The front lamp of a toy car needs a red cover. It is the foremost point of the car, so it meets walls first: 0.5 kg at 0.5 m/s, or 0.06 J, and now and then a fall from a table.

Datum is the mouth of the lamp cup. The cup is 15.0 mm outside and 12.8 mm inside, with four notches through its wall at 90°, each 3.34 mm wide and 2.2 mm deep. An LED stands on the axis, 4.8 mm thick. Its side is straight up to 1.1 mm below the mouth, and its dome ends 1.2 mm above it. The LED's seat rises to 2.2 mm below the mouth. Please steady the LED's head, which otherwise leans with its wires.

You may stand up to 4 mm proud of the mouth. It must stay on without glue. Volume is 40,000 a year.

Polycarbonate, because this piece takes the knocks and has to let light through. It is a shallow dome 15 mm across, 2.8 mm high and 1.2 mm thick at its crown, which leaves 0.4 mm over the LED.

A spigot enters the cup with 0.02 mm of overlap a side. Four tabs, 3.4 mm wide, press into the 3.34 mm notches, so most of the grip comes from short tabs and not from stretching the whole cup. The dome's rim rests on the cup's edge and passes a knock straight into its wall.

Inside, a ring with a 5.0 mm bore surrounds the LED's head with 0.1 mm to spare and keeps it square.

It is injection moulded, parted at the rim and gated on a tab, where the mark hardly shows.

The part in CadQuery (millimetres):

```python
"""Lamp lens. A dome on z = 0 with a short spigot and four tabs that sit in the cup's notches."""

import cadquery as cq

WALL = 1.2
LAMP_D = 15.0
LENS_RISE = 2.8
TAB_W = 3.4
TAB_L = 2.2
LED_D = 4.8
LENS_TABS = (0, 90, 180, 270)

r, seat = LAMP_D / 2, LAMP_D / 2 - WALL + 0.1


def dome_radius(reach, drop):
    """Radius of an arc that leaves the axis level and falls by drop over reach."""
    return (reach**2 + drop**2) / (2 * drop)


lens = (
    cq.Workplane("XZ")
    .moveTo(0, LENS_RISE)
    .lineTo(0, LENS_RISE - WALL)
    .radiusArc((seat - 1.1, 0.2), dome_radius(seat - 1.1, LENS_RISE - WALL - 0.2))
    .lineTo(seat - 1.1, -TAB_L + 0.1)
    .lineTo(seat + 0.02, -TAB_L + 0.1)
    .lineTo(seat + 0.02, 0)
    .lineTo(r, 0)
    .lineTo(r, 0.4)
    .radiusArc((0, LENS_RISE), -dome_radius(r, LENS_RISE - 0.4))
    .close()
    .revolve(360, (0, 0, 0), (0, 1, 0))
)

tabs = (
    cq.Workplane("XY")
    .polarArray(r, LENS_TABS[0], 360, len(LENS_TABS))
    .rect(2 * WALL + 0.8, TAB_W)
    .extrude(-TAB_L + 0.1)
    .intersect(cq.Workplane("XY").circle(r).extrude(-TAB_L + 0.1))
)

# a ring round the LED's dome holds it square
ring = (
    cq.Workplane("XY")
    .circle(LED_D / 2 + 1.2)
    .circle(LED_D / 2 + 0.1)
    .extrude(1.5, both=True)
)

result = lens.union(tabs).union(ring)
```
